Design the open-fronted body of a two-pole, 200 A main breaker. It must insulate 240 V and survive switching arcs. Measure y from the load end, x from the centreline, z from the flat back, in mm. The seat is 142 × 166; a cover closes the body at z 66.

- Poles at x ±45 are 31 wide; the mechanism between them is 46 wide.
- Journals, lowered in from the front: crossbar 12 diameter at y 64, z 26; trip bar 7 at y 13, z 26.
- Load straps run out flat onto busbars 3 thick, which lie on the seat.
- Line lugs at y 146: their bolt heads, on 14 washers, reach z −3.1. The seat has 21.6 holes there.
- Cables, up to 4/0 copper or 250 kcmil compact aluminium, enter the far end at z 25.
- Cover barriers, 5 thick and 36.5 wide, enter at y 130.5.
- A 2.5 cradle plate swings on the centreline and needs guiding at y 39.
- The opened crossbar stops at y 52, z 13.
- Gas leaves sideways at y 122.
- Each pole's arc chute stands on two cheeks, 1.5 thick and 22 long, at y 106, 13.75 either side of the pole's middle.
- The trip bar rests at y 9.5, z 14. Its spring, 6 diameter at z 14, bears at y 24.
- M4 screws from behind hold the straps, at x ±36 and ±54, y 8 and 126.5, and the mechanism's frame, at x ±10, y 105. The seat has 9.5 holes for their heads.
- Tapping screws, size 4.2, hold the cover, at x ±22, y 37 and 151, and the body, at x 0, y 151.

Yearly need: 60,000.

Arcs burn beside live parts at 240 V, so the case is BMC, a thermoset that doesn't melt. It is compression moulded. Every channel, bearing, vent and cable slot opens toward the cover. The parts can then be lowered in, and the tool draws straight out with 1° of draft on the walls.

- **Channels:** two of 34 mm for the poles and a 48 mm bay between them. The partitions are 4 mm thick at the mouth.
- **Floor:** 3 mm, the busbars' thickness, so the load straps run out flat.
- **Bearings:** slots with round seats, 0.25 mm wider than the journals.
- **Guide wall:** its 3.2 mm slot keeps the 2.5 mm cradle plate upright.
- **Cups under the lugs:** they reach 6.5 mm behind the back and leave 2.7 mm of moulding under each bolt head's pocket.
- **Barrier grooves:** 1.5 mm deep in the channel walls, so gas has no straight path round the barriers' sides.
- **Vents:** 8 mm wide, through the outer walls.
- **Holes for the cover's screws:** 3.5 mm, for tapping screws that cut their thread. BMC is brittle, and thread-forming ones could crack it.

A block on the floor stops the crossbar.

The part in build123d (millimetres):

```python
"""Main case."""

from math import radians, tan
from build123d import *

T = 1.5  # thickness of the arc chutes' cheeks, and depth of their grooves in the floor
DRAFT, CU = 1, 3  # on mouldings; thickness of copper bars
PILOT = 3.3
PILOT_DEPTH = 13
STRAP_W = 24
LUG_FLOOR = 11
WASHER_D = 14
LINE_LUG = dict(w=31, h=39, bore=16.5, screw=16, seat=STRAP_W)  # to 4/0 copper or 250 kcmil compact aluminium
MAIN_W = 132
MAIN_L = 164
SPLIT = 66
WALL = 4
FLOOR = CU
POLE_W, BAY_W, POLE_END = 34, 48, 159.5
POLE_X = (BAY_W + POLE_W) / 2 + WALL
POLES = (-POLE_X, POLE_X)
ROOMS = ((BAY_W, 4.5, 139), (33, 143, POLE_END))  # between the poles, width, from and to: mechanism, mounting screw
GUIDE_Y, GUIDE_Z, MAIN_SCREW_Y, POST = 39, 31, 151, 10  # the cradle never leaves the slot in the guide wall
COVER_SCREWS = [(x, y) for y in (GUIDE_Y - 2, MAIN_SCREW_Y) for x in (-22, 22)]
BARRIER_Y = 130.5
LUG_Y = 146
TONGUE_T = 5
VENT_Y, VENT_W, VENT_Z = 122, 8, 12  # the gas leaves sideways
STRAP_Z = FLOOR + CU
CABLE_D, CABLE_Z = 20, STRAP_Z + LUG_FLOOR + LINE_LUG["bore"] / 2  # the end wall closes round each cable: UL 67 service barrier
EAR_PITCH = 18
LOAD_EAR_Y = 8
LINE_EAR_Y = 126.5
CUP_D = 21  # under the lugs; they stand in the seat's holes
PIVOT_Y, PIVOT_Z, SHAFT_D = 64, 26, 12
OPENING = 24
ARM_H = 14
HEEL = 16
CHUTE_Y = 106
CHUTE_L = 22
CHUTE_W = 26
CRADLE_T = 2.5
FRAME_SCREWS = [(x, 105) for x in (-10, 10)]
STRAP_SCREWS = [(x + s * EAR_PITCH / 2, y) for y in (LINE_EAR_Y, LOAD_EAR_Y) for x in POLES for s in (-1, 1)]
TRIP_Y = 13
TRIP_Z = 26
JOURNAL_D = 7
TRIP_WEB = 3.5
CATCH_SPRING_DROP = 12
TRIP_TAB = 16
CATCH_SPRING = dict(wire=0.6, outer=6, active_coils=7, free_length=16.5, fitted_length=11)
CATCH_SPRING_Y = TRIP_Y + CATCH_SPRING["fitted_length"]
UP = (Align.CENTER, Align.CENTER, Align.MIN)


def drafted(w, l, h, r=1.5):
    """A moulded block on z = 0 that narrows toward z = h."""
    with BuildPart() as part:
        with BuildSketch(Plane.XY if h > 0 else -Plane.XY):
            RectangleRounded(w, l, r)
        extrude(amount=abs(h), taper=DRAFT)
    return part.part


def peg(d, h):
    """A moulded peg or cored hole on z = 0 that narrows toward z = h."""
    with BuildPart(Plane.XY if h > 0 else -Plane.XY) as part:
        Cone(d / 2, d / 2 - abs(h) * tan(radians(0.6 * DRAFT)), abs(h), align=UP)
    return part.part


def open_slot(d, h):
    """A round seat, and the drafted slot that leads up from it."""
    mouth = d / 2 + h * tan(radians(DRAFT))
    with BuildSketch() as slot:
        Circle(d / 2)
        Polygon((-d / 2, 0), (d / 2, 0), (mouth, h), (-mouth, h), align=None)
    return slot.sketch


deep = FLOOR - SPLIT
heel = Vector(-HEEL, -ARM_H / 2).rotate(Axis.Z, OPENING) + (PIVOT_Y, PIVOT_Z)
with BuildPart() as case:
    with Locations((0, MAIN_L / 2, SPLIT)):
        add(drafted(MAIN_W, MAIN_L, -SPLIT, 3))
    with Locations(*[(x, 0, SPLIT) for x in POLES]):
        add(drafted(POLE_W, 2 * POLE_END, deep), mode=Mode.SUBTRACT)
    for w, a, b in ROOMS:
        with Locations((0, (a + b) / 2, SPLIT)):
            add(drafted(w, b - a, deep, 3), mode=Mode.SUBTRACT)
    with Locations((0, GUIDE_Y, FLOOR)):  # guide wall between two screw posts
        add(drafted(BAY_W, WALL + 1, -deep))
    with Locations(*[(*at, FLOOR) for at in COVER_SCREWS[:2]]):
        add(drafted(POST + 2, POST + 2, -deep))
    with Locations(*[(x, BARRIER_Y, SPLIT) for x in POLES]):  # grooves for the barriers
        add(drafted(POLE_W + 3, TONGUE_T + 0.4, deep), mode=Mode.SUBTRACT)
    with BuildSketch(Plane.YZ):  # bearings in the partitions
        for y, z, d in ((PIVOT_Y, PIVOT_Z, SHAFT_D), (TRIP_Y, TRIP_Z, JOURNAL_D)):
            with Locations((y, z)):
                add(open_slot(d + 0.25, SPLIT - z))
    extrude(amount=POLE_X, both=True, mode=Mode.SUBTRACT)
    with BuildSketch(*[Plane.YZ.offset(s * MAIN_W / 2) for s in (-1, 1)]), Locations((VENT_Y, VENT_Z)):
        add(open_slot(VENT_W, SPLIT - VENT_Z))
    extrude(amount=2 * WALL, both=True, mode=Mode.SUBTRACT)
    with BuildSketch(Plane.XZ.offset(-MAIN_L)), Locations(*[(x, CABLE_Z) for x in POLES]):
        add(open_slot(CABLE_D, SPLIT - CABLE_Z))
    extrude(amount=2 * WALL, mode=Mode.SUBTRACT)
    with BuildSketch(Plane.XZ.offset(-GUIDE_Y)), Locations((0, GUIDE_Z)):
        add(open_slot(CRADLE_T + 0.7, SPLIT - GUIDE_Z))
    extrude(amount=WALL, both=True, mode=Mode.SUBTRACT)
    with Locations((0, heel.X, FLOOR)):  # the open crossbar stops here
        add(drafted(30, 8, heel.Y - FLOOR))
    with Locations((0, TRIP_Y - TRIP_WEB - 2.9, FLOOR)):  # the trip bar rests against this
        add(drafted(16, 6, TRIP_Z - CATCH_SPRING_DROP - FLOOR))
    with Locations((0, CATCH_SPRING_Y, FLOOR)):  # seat of the catch spring
        add(drafted(14, 8, TRIP_TAB))
    with Locations((0, CATCH_SPRING_Y - 2.9, FLOOR + TRIP_TAB)):
        add(drafted(6.8, 6, TRIP_Z - CATCH_SPRING_DROP - 3.2 - FLOOR - TRIP_TAB, 0.4), mode=Mode.SUBTRACT)
    with Locations(*[(x, CHUTE_Y, FLOOR) for x in POLES]), GridLocations(CHUTE_W + T, 0, 2, 1):
        add(drafted(T + 0.4, CHUTE_L + 0.4, -T, 0.3), mode=Mode.SUBTRACT)
    with Locations(*[(x, LUG_Y) for x in POLES]):
        add(peg(CUP_D, -6.5))
        with Locations((0, 0, FLOOR)):
            add(peg(WASHER_D + 0.6, -6.8), mode=Mode.SUBTRACT)
    with Locations(*[(*at, FLOOR) for at in (*STRAP_SCREWS, *FRAME_SCREWS, (0, MAIN_SCREW_Y))]):
        add(peg(4.6, -FLOOR), mode=Mode.SUBTRACT)
    with Locations(*[(*at, SPLIT) for at in COVER_SCREWS]):
        add(peg(PILOT + 0.2, -PILOT_DEPTH), mode=Mode.SUBTRACT)

result = case.part
```
